Two identical wheels wind a breaker's closing spring. The first is driven by a pinion with 22 teeth, module 1.5, 20° pressure angle, at 88.5 mm between centres. It drives the second at 144 mm between centres.

Each wheel sits on a one-way bearing, 47 mm outside and 14 wide, whose outer ring carries a 3 × 3 × 12 key reaching to radius 25. The wheel must not creep on the ring.

The motor gives up to 20 N m at the pinion if it stalls. Speed is under 5 rpm, greased, for a few minutes a year. A steel plate lies 5.5 mm behind the wheel's rear face, which is level with the bearing's.

Please plan for 600 wheels a year.

The centres fix the teeth: 2 × 88.5 / 1.5 − 22 = 96, and two such wheels mesh at 144 mm. The pitch diameter is 144 mm.

A stalled motor puts 20 × 96 / 22 = 87 N m on the wheel, or 1210 N at the teeth. With a face as wide as the bearing, 14 mm, root bending is 1210 / (14 × 1.5 × 0.44) = 131 MPa. C45 carries that without hardening at this speed. I hob the teeth with 0.1 mm backlash and blacken the wheel, so no plating builds up on the flanks.

The bore is 46.98 mm, a light press on the ring, and the keyway takes the torque. Six 25 mm holes on a 46 mm radius take out about 0.3 kg. They leave a 10 mm wall round the bore and nearly 12 mm under the teeth. The keyway lies midway between two holes, where the wall is thickest.

CAD program (CadQuery, mm):

```python
"""Gear wheel."""

import math
import cadquery as cq

MODULE = 1.5
WHEEL_TEETH = 96
GEAR_T = 14
KEY_W = (6, 3)
KEY_H = (4, 3)
KEY_R = (7.5, 22)


def polar(r, angle):
    return r * math.cos(math.radians(angle)), r * math.sin(math.radians(angle))


WHEEL_HOLES = [polar(46, a) for a in range(30, 360, 60)]


def gear_outline(teeth, backlash=0.1):
    """Involute teeth, 20 degrees; one stands on +x."""
    pitch = MODULE * teeth / 2
    base, tip, root = pitch * math.cos(math.radians(20)), pitch + MODULE, pitch - 1.25 * MODULE
    radii = [root + (tip - root) * k / 4 for k in range(5)]

    def half(r):
        unrolled = [math.tan(math.acos(base / v)) - math.acos(base / v) for v in (pitch, r)]
        return math.degrees((math.pi * MODULE / 2 - backlash) / (2 * pitch) + unrolled[0] - unrolled[1])

    outline = cq.Workplane("XY").moveTo(*polar(root, -half(root)))
    for k in range(teeth):
        a = 360 * k / teeth
        outline = (
            outline
            .spline([polar(r, a - half(r)) for r in radii[1:]], includeCurrent=True)
            .threePointArc(polar(tip, a), polar(tip, a + half(tip)))
            .spline([polar(r, a + half(r)) for r in radii[-2::-1]], includeCurrent=True)
            .threePointArc(polar(root, a + 180 / teeth), polar(root, a + 360 / teeth - half(root)))
        )
    return outline.close()


key_top = KEY_R[1] + KEY_H[1] + 0.2

result = (
    gear_outline(WHEEL_TEETH)
    .extrude(GEAR_T)
    .moveTo(0, 0)
    .circle(46.98 / 2)
    .cutBlind(GEAR_T)
    .moveTo(key_top / 2, 0)
    .rect(key_top, KEY_W[1])
    .cutBlind(GEAR_T)
    .pushPoints(WHEEL_HOLES)
    .circle(25 / 2)
    .cutBlind(GEAR_T)
)
```
